Between the cast back and the plastic front of an outdoor switch runs an endless seal that must hold to IP66 from -40 °C up to a hot casting. The casting has a groove 3.6 wide and 2.4 deep, and the front's wall, about 2 mm thick, ends level with its mouth; screws pull the two together every 59 mm at the sides and only at the corners along the top. On the bottom run, from x = ±42 to ±63, the casting is cut down to clear the nuts of two cable glands: the groove's sides are only 1.5 high there, and 0.8 at the outer ends, but its floor still lies 2.4 behind the wall. In x from the centre line and y up, the groove's middle passes (±72.2, 40.7), (±72.5, 55), (±76.8, 58.5), (±78.2, 128) and (±78.2, 280) with rounded corners, comes forward 0.03 per mm of height and 0.17 per mm outward beyond x = ±59, and steps back 8.9 mm in the middle of the bottom run; 4,000 are needed a year.

With plastic on one side and no screw between the ends of the top run, the seal has to push gently. Closed-cell silicone sponge does, and it stays soft in frost. A free height of 3.5 in the 2.4 groove gives 31% squeeze. Even at 80 kPa over the full 3.2 mm this is 0.26 N/mm, or about 40 N over the 156 mm of the top run.

The width of 3.2 leaves 0.2 a side, so the ring drops into its groove by hand. Sponge closes its own cells when squeezed and needs no more room to bulge.

It is compression moulded as one ring, to the groove's own slopes and its step at the bottom. A cut and joined cord would have a joint to leak, and a flat ring would have to be forced into the step.

CAD program (CadQuery, mm):

```python
"""Case gasket."""

import cadquery as cq

CASE_FOOT = 32
PART_Z, PART_LEAN, PART_RISE, BACK_FLAT = -12, 0.03, 0.17, 59  # where shell and chassis meet
BULGE, BULGE_TOP, BULGE_FADE = 10, 11, 0.16  # the parting steps back round the middle gland
GLAND_WALL = 39.8
SEAL_WALL = 1.8
SEAL_X = 78.2
SEAL_TOP = 280
SEAL_PATH = [(72.2, GLAND_WALL + SEAL_WALL / 2), (72.5, 55), (76.8, 58.5), (SEAL_X, 128), (SEAL_X, SEAL_TOP)]  # steps out, so that a module goes straight into port 4
GROOVE_DEPTH = 2.4
CASE_GASKET = (3.2, 3.5)


def parting(x, y):
    return PART_Z + PART_LEAN * y + PART_RISE * max(abs(x) - BACK_FLAT, 0)


def both(points):
    """A right half and its mirror image, as one outline."""
    return [*points, *[(-x, y) for x, y in reversed(points)]]


def along(section, y0, y1, lean=0):
    """A section in x and z, from y0 to y1, that comes forward by lean."""
    wire = cq.Wire.makePolygon([cq.Vector(x, y0, z) for x, z in section], close=True)
    length = y1 - y0
    return cq.Workplane(obj=cq.Solid.extrudeLinear(wire, [], cq.Vector(0, length, length * lean)))


def bulge(shift):
    z = parting(0, 0) + shift - BULGE - (BULGE_FADE - PART_LEAN) * CASE_FOOT
    return along(both([(BULGE_TOP, z), (BULGE_TOP + 26, z + 20)]), 0, 125, BULGE_FADE)


def behind(shift=0):
    """All behind the joint between shell and chassis."""
    section = both([(160, -110), *[(x, parting(x, -40) + shift) for x in (160, BACK_FLAT)]])
    return along(section, -40, 380, PART_LEAN).cut(bulge(shift))


def band(outline, inner, outer, z0=-40, z1=40):
    """A wall that follows an outline."""
    path = cq.Wire.makePolygon([cq.Vector(x, y, z0) for x, y in outline], close=True)
    path = path.fillet2D(5, path.Vertices())
    outside = path.offset2D(outer, "intersection")[0]
    inside = path.offset2D(inner, "intersection")[0]
    return cq.Workplane(obj=cq.Solid.extrudeLinear(outside, [inside], cq.Vector(0, 0, z1 - z0)))


result = (
    band(both(SEAL_PATH), -CASE_GASKET[0] / 2, CASE_GASKET[0] / 2)
    .intersect(behind(CASE_GASKET[1] - GROOVE_DEPTH))
    .cut(behind(-GROOVE_DEPTH))
)
```
